- Job: mounts a servo motor on a robot's wrist, carries the front bearing and keeps gear oil out. 6,000 a year.
- Datum: mounting face, positive toward the motor.
- Wrist: bore 95 mm, 15 mm deep, sealed by an O-ring of 3 mm cord; four M8 bolts at 45° on a 145 mm circle. The motor must come out without levers.
- Bearing: 52 mm across, 15 mm wide, from -3 to 12 mm. A steel ring, 81 mm across, clamps it from behind with three M4 screws on a 68 mm circle.
- Shaft seal: 40 mm across, 7 mm wide, from -14.5 to -7.5 mm.
- Shaft: 22 mm across at the seal, 25 mm at the bearing. Its circlip, from -4.2 to -3 mm, sweeps 33 mm across and goes on from the front, through the flange, before the seal.
- Motor body: its face is at 16 mm, with a 117 mm register 8.5 mm deep, sealed by an O-ring of 2 mm cord, M6 threads at (-36, 58) and quarter turns, and a 4 mm dowel at (-27, 59) standing out 3 mm. The screws go in from the front. The register is bored 0.1 mm under; the stator, shrunk in beside it, opens it to a transition fit on the flange's spigot.
- Coil ends reach forward to 18.5 mm, within a radius of 51 mm.
- Load: 1,880 N radial at the bearing; about 80 °C of warming.

A380 die casting gives the pockets, ribs and screw notches in one shot. Only the fits and their faces are turned, and the holes drilled and tapped.

The plate is 130 mm square, with ears 14 mm thick under the M8 bolts. Two opposite bolt holes are tapped M10. M8 passes through them, and M10 screws push the motor off the wrist. They land on the mouths of the wrist's M8 threads, so an M8 grub screw first goes into each of the two, just proud of the wrist's face, to take the push.

The bearing's seat is 0.02 mm tight. Warmed by 80 °C, the aluminium outgrows the ring by 52 x 11 x 10⁻⁶ x 80 = 0.046 mm and lets go. So the seat is 14.8 mm deep, 0.2 mm less than the ring, and the steel ring clamps the bearing endwise. Pressure on the seat is 1,880 / (52 x 14.8) = 2.4 MPa.

The pilot's groove is 90 mm at its root and squeezes the 3 mm cord to 2.5 mm. Notches 9.5 mm deep sink the M6 heads below the mounting face. The rear spigot is hollow, with an inner radius of 55.3 mm at its mouth, and surrounds the coil ends.

The part in CadQuery (millimetres):

```python
"""Front flange."""

import cadquery as cq
from math import atan2, cos, degrees, radians, sin, tan

FRAME = 130
HALF = FRAME / 2
FLAT_LONG, FLAT_SHORT = 42, 38  # a flat reaches further on the side of its body screw
FLAT_MID = (FLAT_SHORT - FLAT_LONG) / 2
CHANNEL_R, CHANNEL_FILLET, EDGE_R = 62, 3, 2.5
BODY_SCREW = (-36, 58)
DOWEL_AT = (-27, 59)
DOWEL_HOLE_D = 4.3
DOWEL_HOLE_DEPTH = 4
STOCK = 0.5  # left on the die castings for machining
DRAFT_IN = 2
DRAFT_SHALLOW = 3
CAST_FILLET, LEAD_IN = 0.8, 0.5
CLEAR = {3: 3.4, 4: 4.5, 5: 5.5, 6: 6.6, 8: 9}
PITCH = {3: 0.5, 4: 0.7, 5: 0.8, 6: 1, 10: 1.5}
SPIGOT_BORE, SPIGOT_PLAY, SPIGOT_L, SPIGOT_IN_R = 117, 0.05, 8, 55.3
JOINT_RING_D = 114
JOINT_GROOVE_W = 2.65
JOINT_GROOVE_AT = 3
FLANGE_T, EAR_T, EAR_R, EAR_DRAFT, LAND_DRAFT = 16, 14, 22, 1.3, 20
PILOT_D, PILOT_L, PILOT_CHAMFER = 95, 15, 1.5  # IEC 60072 pilot of 95
PILOT_RING_D = 90
PILOT_GROOVE_W = 4
PILOT_GROOVE_Z = -7.5
BOLT_PCD, BOLT_HOLE = 145, CLEAR[8]
JACK_THREAD = 10  # two opposite bolt holes are tapped M10, to jack the motor out of the wrist; M8 passes their core
NOTCH_W, NOTCH_DEPTH, NOTCH_LEAN = 14, 9.5, 15
FACE_POCKET, FACE_POCKET_X, FACE_POCKET_R, BOLT_BOSS_R = (70, 22.5), -24, 57.5, 8
FLANGE_WALL, RIB_T, RIB_TOP = 4, 3, 9
SEAL_D = 40
SEAL_SEAT_Z = -7.5
SEAL_WEB_D = 36
FRONT_BEARING, FRONT_BEARING_Z = (25, 52, 15, 33.6), -3  # 6205: bore, outside, width, inner ring
FRONT_RELIEF_D, FRONT_RELIEF_DEPTH = 46, 1.5
RETAINER_Z = FRONT_BEARING_Z + FRONT_BEARING[2]
FRONT_SEAT_TIGHT, RETAINER_NIP = 0.02, 0.2  # an N7 seat, shallower than the ring, so that the retainer clamps it
RETAINER_BOSS_Z = RETAINER_Z - RETAINER_NIP
RETAINER_D = 81
RETAINER_PCD = 68
RETAINER_BOSS_W = 8
RETAINER_THREAD, RETAINER_DRILL = 9, 11.5
REAR_WALL = 3.5
FAR = 300  # reaches past everything


def polar(r, angle):
    return r * cos(radians(angle)), r * sin(radians(angle))


def circle_of(pcd, count, start=0):
    return [polar(pcd / 2, start + 360 * k / count) for k in range(count)]


def quarters(x, y):
    return [(x, y), (-y, x), (-x, -y), (y, -x)]


def slope(length, draft):
    return length * tan(radians(draft))


BOLTS = circle_of(BOLT_PCD, 4, 45)
JACK_HOLES, PLAIN_HOLES = BOLTS[::2], BOLTS[1::2]
RETAINER_SCREWS = circle_of(RETAINER_PCD, 3, 90)


def turned(points, radius=0, rounded=()):
    """A round feature from its (r, z) outline; the corners numbered in `rounded` get the radius."""
    spots = [cq.Vector(r, 0, z) for r, z in points]
    section = cq.Face.makeFromWires(cq.Wire.makePolygon(spots, close=True))
    if rounded:
        vertices = section.Vertices()
        section = section.fillet2D(radius, [min(vertices, key=lambda v: (v.Center() - spots[k]).Length) for k in rounded])
    return cq.Solid.revolve(section, 360, cq.Vector(0, 0, 0), cq.Vector(0, 0, 1))


def around(tool, count, start=0):
    """Copies of a tool about the z axis."""
    copies = [tool.rotate((0, 0, 0), (0, 0, 1), start + 360 * k / count) for k in range(count)]
    ring = copies[0]
    for copy in copies[1:]:
        ring = ring.union(copy)
    return ring


def plan(body):
    """The outline of a flat body, as a face."""
    return cq.Face.makeFromWires(body.faces(">Z").val().outerWire())


def drafted(outline, z, height, draft):
    """A prism that narrows from z, upward or downward. Its outline lies at z = 0 and has no sharp corners."""
    up = cq.Vector(0, 0, 1)
    inset, walls = slope(abs(height), draft), []
    for edge in outline.Edges():
        middle, arc = edge.positionAt(0.5), edge.geomType() == "CIRCLE"
        side = (middle - edge.arcCenter() if arc else edge.tangentAt(0.5).cross(up)).normalized()
        probe = cq.Vertex.makeVertex(*(middle + side * 0.01).toTuple())
        shift = inset if outline.distance(probe) < 0.001 else -inset
        if arc:
            centre, r = edge.arcCenter(), edge.radius()
            low, high = (r, r + shift) if height > 0 else (r + shift, r)
            sweep = degrees(edge.Length() / r)
            foot = cq.Vector(centre.x, centre.y, min(z, z + height))
            cone = cq.Solid.makeCone(low, high, abs(height), foot, up, sweep)
            cone = cone.rotate(foot, foot + up, degrees(atan2(side.y, side.x)) - sweep / 2)
            walls += [f for f in cone.Faces() if f.geomType() == "CONE"]
        else:
            a, b = edge.startPoint() + up * z, edge.endPoint() + up * z
            step = side * shift + up * height
            walls.append(cq.Face.makeFromWires(cq.Wire.makePolygon([a, b, b + step, a + step], close=True)))
    caps = []
    for level in (z, z + height):
        rim = [e for wall in walls for e in wall.Edges() if abs(e.Center().z - level) < 1e-3]
        caps.append(cq.Face.makeFromWires(cq.Wire.assembleEdges(rim)))
    return cq.Solid.makeSolid(cq.Shell.makeShell(walls + caps))


def bores(places, z, way, d, depth, thread=None):
    """Drilled holes from z, upward (way 1) or downward (-1), with a 140 degree point. thread: its length."""
    core = (d - PITCH[d] if thread else d) / 2
    outline = [(0, 0), (d / 2, 0)]
    outline += [(d / 2, thread), (core, thread)] if thread else []
    outline += [(core, depth), (0, depth + slope(core, 20))]
    hole = turned([(r, z + way * h) for r, h in outline])
    return cq.Compound.makeCompound([hole.translate(cq.Vector(x, y, 0)) for x, y in places])


def corners(outline):
    """The vertices at which an outline turns."""
    edges, found = outline.Edges(), []
    for vertex in outline.Vertices():
        spot = vertex.Center()
        ways = [e.tangentAt(t) for e in edges for t in (0, 1) if (e.positionAt(t) - spot).Length < 1e-4]
        if abs(ways[0].dot(ways[1])) < 0.9999:
            found.append(vertex)
    return found


def frame_outline():
    flat = cq.Workplane().center(FLAT_MID, HALF / 2).rect(FLAT_LONG + FLAT_SHORT, HALF).extrude(-1)
    outline = plan(around(flat, 4).union(cq.Workplane().circle(CHANNEL_R).extrude(-1)))
    outline = outline.fillet2D(CHANNEL_FILLET, [v for v in corners(outline) if v.Center().Length < HALF])
    return outline.fillet2D(EDGE_R, corners(outline))


def spigot_outline():
    """The finished spigot from its root to its tip, with the O-ring's groove."""
    r, root = (SPIGOT_BORE - SPIGOT_PLAY) / 2, JOINT_RING_D / 2
    a, b = JOINT_GROOVE_AT - JOINT_GROOVE_W / 2, JOINT_GROOVE_AT + JOINT_GROOVE_W / 2
    outline = [(r, 0), (r, a), (root, a), (root, b), (r, b), (r, SPIGOT_L - LEAD_IN), (r - LEAD_IN, SPIGOT_L)]
    return [(x, FLANGE_T + z) for x, z in outline]


def cast_spigot():
    r, top = SPIGOT_BORE / 2 + STOCK, FLANGE_T + SPIGOT_L + STOCK
    return turned([(0, FLANGE_T), (r + slope(SPIGOT_L + STOCK, DRAFT_SHALLOW), FLANGE_T), (r, top), (0, top)])


def face_pockets():
    """Pockets that lighten the mounting face, and the screws' notches; rounded at their tips."""
    length, width = FACE_POCKET
    pocket = cq.Workplane().center(FACE_POCKET_X + length / 2, HALF - REAR_WALL - width / 2).rect(length, width).extrude(-1)
    x, y = polar(10, 90 + NOTCH_LEAN)
    notch = (
        cq.Workplane()
        .center(BODY_SCREW[0] + x, BODY_SCREW[1] + y)
        .slot2D(20 + NOTCH_W, NOTCH_W, 90 + NOTCH_LEAN)
        .extrude(-1)
    )
    outline = plan(
        around(pocket, 4)
        .union(cq.Workplane().circle(CHANNEL_R + 1).extrude(-1))
        .intersect(cq.Workplane().rect(FRAME - 2 * REAR_WALL, FRAME - 2 * REAR_WALL).extrude(-1))
        .union(around(notch, 4))
        .cut(cq.Workplane().pushPoints(BOLTS).circle(BOLT_BOSS_R).extrude(-1))
    )
    outline = outline.fillet2D(1.4, corners(outline))
    depth = NOTCH_DEPTH + STOCK
    middle = turned([(0, -STOCK), (FACE_POCKET_R, -STOCK), (FACE_POCKET_R + slope(depth, DRAFT_SHALLOW), NOTCH_DEPTH), (0, NOTCH_DEPTH)])
    return (
        cq.Workplane(obj=drafted(outline, -STOCK, depth, DRAFT_SHALLOW))
        .cut(middle)
        .faces(">Z")
        .edges()
        .fillet(CAST_FILLET)
    )


def flange_casting():
    """Die casting, parted at the back of the ears."""
    top, floor, deep = FLANGE_T + SPIGOT_L + STOCK, FLANGE_WALL + STOCK, SEAL_SEAT_Z + FLANGE_WALL
    boss_top, boss_r = RETAINER_BOSS_Z + STOCK, FRONT_BEARING[1] / 2 + FLANGE_WALL
    pilot_in, seat, web = PILOT_RING_D / 2 - RIB_T, FRONT_BEARING[1] / 2 - STOCK, SEAL_WEB_D / 2 - STOCK
    pilot_r = PILOT_D / 2 + 2 * STOCK
    plate = plan(cq.Workplane().rect(FRAME, FRAME).extrude(-1).edges("|Z").fillet(EAR_R))
    rib = (
        cq.Workplane(origin=(0, 0, deep - 1))
        .center((boss_r + SPIGOT_IN_R) / 2, 0)
        .rect(SPIGOT_IN_R - boss_r + 4, RIB_T + 2 * slope(RIB_TOP - deep, DRAFT_IN) - 1)
        .extrude(RIB_TOP - deep + 1, taper=1.5)
    )
    boss = plan(
        cq.Workplane()
        .center(RETAINER_PCD / 2 - 1.5, 0)
        .rect(RETAINER_BOSS_W + 4, RETAINER_BOSS_W + 2 * slope(boss_top - deep, 1.5))
        .extrude(-1)
        .edges("|Z")
        .fillet(4)
    )
    boss = cq.Workplane(obj=drafted(boss, deep - 1, boss_top - deep + 1, 1.5))
    hollow = turned([
        (SPIGOT_IN_R, top), (SPIGOT_IN_R - slope(top - floor, DRAFT_IN), floor), (pilot_in, floor),
        (pilot_in - slope(floor - deep, DRAFT_SHALLOW), deep), (boss_r + slope(boss_top - deep, DRAFT_IN), deep),
        (boss_r, boss_top), (seat, boss_top), (seat - slope(FRONT_BEARING[2], DRAFT_IN), FRONT_BEARING_Z + STOCK),
        (web, FRONT_BEARING_Z + STOCK), (web - 0.3, SEAL_SEAT_Z - STOCK), (0, SEAL_SEAT_Z - STOCK), (0, top)],
        1.2, (1, 2, 3, 4, 7))
    hollow = (
        cq.Workplane(obj=hollow)
        .cut(around(rib, 6, 30))
        .cut(around(boss, 3, 90))
        .edges()  # the feet of the ribs and bosses
        .filter(lambda e: abs(e.Center().z - deep) < 1e-3 and (e.geomType() != "CIRCLE" or e.radius() < RETAINER_BOSS_W))
        .fillet(CAST_FILLET)
    )
    recess = turned([  # recess in the pilot's face
        (SEAL_D / 2 + FLANGE_WALL, -PILOT_L - STOCK), (SEAL_D / 2 + FLANGE_WALL + 0.5, SEAL_SEAT_Z - STOCK),
        (pilot_in - 0.5, SEAL_SEAT_Z - STOCK), (pilot_in, -PILOT_L - STOCK)], 1.5, (1, 2))
    return (
        cq.Workplane(obj=drafted(plate, EAR_T, -EAR_T - STOCK, EAR_DRAFT))
        .union(drafted(frame_outline(), EAR_T, FLANGE_T + STOCK - EAR_T, LAND_DRAFT))
        .union(cast_spigot())
        .union(turned([(0, 0), (pilot_r, 0), (pilot_r - slope(PILOT_L + STOCK, DRAFT_IN), -PILOT_L - STOCK), (0, -PILOT_L - STOCK)]))
        .cut(hollow)
        .cut(recess)
        .cut(face_pockets())
    )


def flange_front_outline():
    """The turned front from the seal's seat to the mounting face."""
    seal, r, root = SEAL_D / 2, PILOT_D / 2, PILOT_RING_D / 2
    a, b = PILOT_GROOVE_Z - PILOT_GROOVE_W / 2, PILOT_GROOVE_Z + PILOT_GROOVE_W / 2
    return [(seal, SEAL_SEAT_Z), (seal, 1 - PILOT_L), (seal + LEAD_IN, -PILOT_L), (r - PILOT_CHAMFER, -PILOT_L), (r, PILOT_CHAMFER - PILOT_L),
            (r, a), (root, a), (root, b), (r, b), (r, 0)]


def flange_bore_outline():
    """The turned bore from the retainer's face to the seal's web."""
    seat, relief, web = (FRONT_BEARING[1] - FRONT_SEAT_TIGHT) / 2, FRONT_RELIEF_D / 2, SEAL_WEB_D / 2
    low = FRONT_BEARING_Z - FRONT_RELIEF_DEPTH
    return [(seat + LEAD_IN, RETAINER_BOSS_Z), (seat, RETAINER_BOSS_Z - LEAD_IN), (seat, FRONT_BEARING_Z), (relief, FRONT_BEARING_Z),
            (relief, low), (web, low), (web, SEAL_SEAT_Z - 1)]


tip, reach = FLANGE_T + SPIGOT_L, RETAINER_D / 2 + 2
flange = (
    flange_casting()
    .cut(turned([(0, SEAL_SEAT_Z), *flange_front_outline(), (FAR, 0), (FAR, -FAR), (0, -FAR)]))
    .cut(turned([(FAR, FLANGE_T), *spigot_outline(), (reach, tip), (reach, RETAINER_BOSS_Z), *flange_bore_outline(),
                 (0, SEAL_SEAT_Z - 1), (0, FAR), (FAR, FAR)]))
    .copyWorkplane(cq.Workplane(origin=(0, 0, tip)))
    .pushPoints(PLAIN_HOLES)
    .hole(BOLT_HOLE)
    .pushPoints(JACK_HOLES)
    .hole(JACK_THREAD)
    .pushPoints(quarters(*BODY_SCREW))
    .hole(CLEAR[6])
    .cut(bores(RETAINER_SCREWS, RETAINER_BOSS_Z, -1, 4, RETAINER_DRILL, RETAINER_THREAD))
    .cut(bores([DOWEL_AT], FLANGE_T, -1, DOWEL_HOLE_D, DOWEL_HOLE_DEPTH))
)

result = flange
```
